- Right half of the top cover of a display robot's base. Once the right half of the shell is off, it must come off sideways, to the right, with post and glass in place.
- Datum: middle of the base; x forward, y left, mm.
- Shell round it: inner face at x = 405.5 (nose), y = -278.5 (side) and x = -386 (rear flat), in tangent arcs of R203.5, 378.5 and 578.5. The tops should be flush. A rib inside the shell, 20 mm wide, runs 2 mm below the deck's edge.
- Post: 60 (x) x 70 (y), centred on x = -321, y = 0.
- Glass: x = -341 to 357. The foam beside it needs a backing edge at y = -5.
- The left half meets it at y = 0.
- Supports under it: a 2.7 wide steel edge along y = -6.3 from x = -286 to 360; 16 mm props at (335, -118) and (150, -174). It is fixed to stands at (-315, -125) and (5, -238), which end 6 mm below it.
- Load: a foot, 800 N on 100 x 100.
- 200 a year.

A foot on the deck decides the material: flat S235 sheet, 2.66 mm thick, laser-cut. Bending between the supports is the doubtful point. The weakest field is at the right rear, between the two stands, which are 339 mm apart: 800 N on 100 mm gives 800 / 4 x (339 - 50) = 57,800 N mm there. Even if the whole breadth of 250 mm shares it evenly, that is 196 MPa, against a yield point of 235, and a sag of 7.6 mm. The shell's rib catches the edge after 2 mm, so nobody may step on the deck while the shell is off. With the shell on, 800 N is to be tested there and on the front.

The outline follows the shell with a 0.6 mm gap. Every cut-out for post and glass opens toward the middle, so the half slides out to the right without touching either. The post's notch leaves 0.6 mm round it.

Along the glass the edge lies at y = -4.97, in line with the steel edge that carries it, so the foam bears on one even face. That relief runs from the post's notch to x = 359.5, a little past the end of the glass. Elsewhere the inner edge stands 0.3 mm off the middle, which makes a 0.6 mm seam with the other half. The sheet has no holes: whatever fixes it to the stands goes underneath, and the top stays plain.

The part in CadQuery (millimetres):

```python
"""Right deck."""

import math
import cadquery as cq

SKIN_T = 1.52
POST_T = 2.66
PLATE_T = 7.94
DECK_T = POST_T
SEAM = 0.6  # gap round a flush cover
NOSE_X, HALF_W, REAR_X = 407, 280, -387.5
NOSE_R, SHOULDER_R, SIDE_R = 205, 380, 580
POST_X, POST_W, POST_DEEP = -321, 60, 70
GLASS_X = 8
GLASS_W = 698
GLASS_T = 4
PANEL_T = 1.5
FILM_T = 0.5
STACK_T = GLASS_T + FILM_T + PANEL_T
GLASS_Y = -STACK_T / 2
SILL_Y = (PLATE_T - GLASS_T) / 2 - GLASS_Y
SILL_BACK = PLATE_T - SILL_Y


def oval_arcs():
    """The five tangent arcs of the left side, from the nose back: centre, radius, first and last angle, first station."""
    p, q, run, rise = SHOULDER_R - NOSE_R, SIDE_R - SHOULDER_R, NOSE_X - NOSE_R, SIDE_R - HALF_W
    span, slope = math.hypot(run, rise), math.atan2(rise, run)
    a = slope - math.acos((p * p + span * span - q * q) / (2 * p * span))
    b = slope + math.acos((q * q + span * span - p * p) / (2 * q * span))
    x, y = run - p * math.cos(a), -p * math.sin(a)
    arcs, station = [], 0
    for arc in (((run, 0), NOSE_R, 0, a), ((x, y), SHOULDER_R, a, b), ((0, -rise), SIDE_R, b, math.pi - b), ((-x, y), SHOULDER_R, math.pi - b, math.pi - a), ((-run, 0), NOSE_R, math.pi - a, math.pi)):
        arcs.append((*arc, station))
        station += arc[1] * (arc[3] - arc[2])
    return arcs


ARCS = oval_arcs()


def arc_at(s):
    return [arc for arc in ARCS if arc[4] <= abs(s)][-1]


def heading(s):
    """The angle of the outward normal at a station, in radians."""
    _, radius, first, _, station = arc_at(s)
    return math.copysign(first + (abs(s) - station) / radius, s)


def on_rim(s, inset=0):
    (x, y), radius, *_ = arc_at(s)
    return x + (radius - inset) * math.cos(heading(s)), math.copysign(1, s) * y + (radius - inset) * math.sin(heading(s))


def spans(first, last):
    """A stretch of the rim, split where the radius changes."""
    stations = [first, *sorted(s for arc in ARCS[1:] for s in (arc[4], -arc[4]) if first < s < last), last]
    return list(zip(stations, stations[1:]))


def rear_station(inset):
    """Where the rim, set in so far, meets the rear flat."""
    (x, _), radius, first, _, station = ARCS[-1]
    return station + radius * (math.acos((REAR_X + inset - x) / (radius - inset)) - first)


def oval(inset, corner, thickness):
    """A plate of the base's outline, set in from the shell's outside, with rounded rear corners."""
    end = rear_station(inset)
    outline = cq.Workplane("XY").moveTo(*on_rim(-end, inset))
    for a, b in spans(-end, end):
        outline = outline.threePointArc(on_rim((a + b) / 2, inset), on_rim(b, inset))
    return outline.close().extrude(thickness).edges("|Z and <X").fillet(corner)


def block(x, y, length, width):
    """A block as thick as the deck, centred on x and y."""
    return cq.Workplane("XY").center(x, y).box(length, width, DECK_T, centered=(True, True, False))


side = -1

half = block(0, side * (HALF_W + SEAM / 2), 3 * NOSE_X, 2 * HALF_W)
post = block(POST_X, 0, POST_W + 2 * SEAM, POST_DEEP + 2 * SEAM).edges("|Z").fillet(2 * POST_T + SEAM)
# in line with the steel edge under it, against the foam beside the glass
glass = block(GLASS_X, SILL_BACK - PLATE_T / 2, GLASS_W + 5, PLATE_T).edges("|Z").fillet(1.5)

result = oval(SKIN_T + SEAM, SKIN_T, DECK_T).intersect(half).cut(post).cut(glass)
```
